Design the driving pulley for a robot's forearm roll axis, 1,500 a year.

All heights are from the motor's flange face. The shaft is 11 mm across and 25 mm long, with a flat 0.5 mm deep from 4 mm upwards. The belt is HTD with 3 mm pitch, 9 mm wide, and must run between 6.3 and 15.3 mm. Just below it, at 4 mm, lies the motor's mounting plate. The driven pulley has 80 teeth, is 84 mm away, and has a flange on the side nearest the plate only. We need a reduction of about 2.2.

The motor gives 0.64 N·m, three times that at peak, and reverses constantly at up to 4,700 rpm. Fitters reach the pulley from the shaft's end only, or from the side above the belt.

80 / 2.2 gives 36 teeth. At their pitch radius of 17.2 mm, the peak of 1.92 N·m pulls the belt with 112 N. Aluminium 6061 carries that easily and adds little inertia to a motor that keeps reversing. The blank is turned, the grooves are milled, and anodising hardens the teeth against wear.

Only 2.3 mm lies between belt and plate, so there is no flange on that side. One 1.5 mm flange above the belt is enough: the driven pulley's flange guards the other edge. The toothed width is 9.6 mm for the 9 mm belt.

The hub, 8 mm long, sits beyond the flange at the shaft's end, where a key can reach it. One M4 set screw in it bears on the shaft's flat, so reversals push against a face and don't rely on friction alone. The whole pulley is 19.1 mm long and ends level with the shaft.

The model, in CadQuery:

```python
"""J4 motor pulley, drawn upside down: z = 0 lies 17.1 mm above the motor's flange face, and +Z points to the motor."""

import math
import cadquery as cq

BELT_PITCH, GROOVE_D, GROOVE_DEPTH = 3, 2, 1.2  # HTD 3M

# An HTD 3M pulley: a flange on z = 0, the teeth above it and a hub below.
teeth, bore, width, hub = 36, 11, 9.6, 8
flange = 1.5
radius = teeth * BELT_PITCH / (2 * math.pi) - 0.38
grooves = radius - GROOVE_DEPTH + GROOVE_D / 2
top = flange + width
screw, screw_level = 4, -hub / 2

profile = [
    (bore / 2, -hub + 0.3),
    (bore / 2 + 0.3, -hub),
    (radius - 1.3, -hub),
    (radius - 1, -hub + 0.3),
    (radius - 1, 0),
    (radius + 2.2, 0),
    (radius + 2.5, 0.3),
    (radius + 2.5, flange - 0.5),
    (radius + 2, flange),
    (radius, flange),
    (radius, top),
    (bore / 2 + 0.3, top),
    (bore / 2, top - 0.3),
]
wheel = cq.Workplane("XZ").polyline(profile).close().revolve(360, (0, 0), (0, 1))

tooth_gaps = (
    cq.Workplane("XY", origin=(0, 0, flange))
    .polarArray(grooves + 1, 0, 360, teeth)
    .slot2D(2 + GROOVE_D, GROOVE_D)
    .extrude(width)
)

# set screw
set_screw = (
    cq.Workplane("YZ", origin=(0, 0, screw_level))
    .circle(screw / 2)
    .extrude(radius + 1)
)

result = wheel.cut(tooth_gaps).cut(set_screw)
```
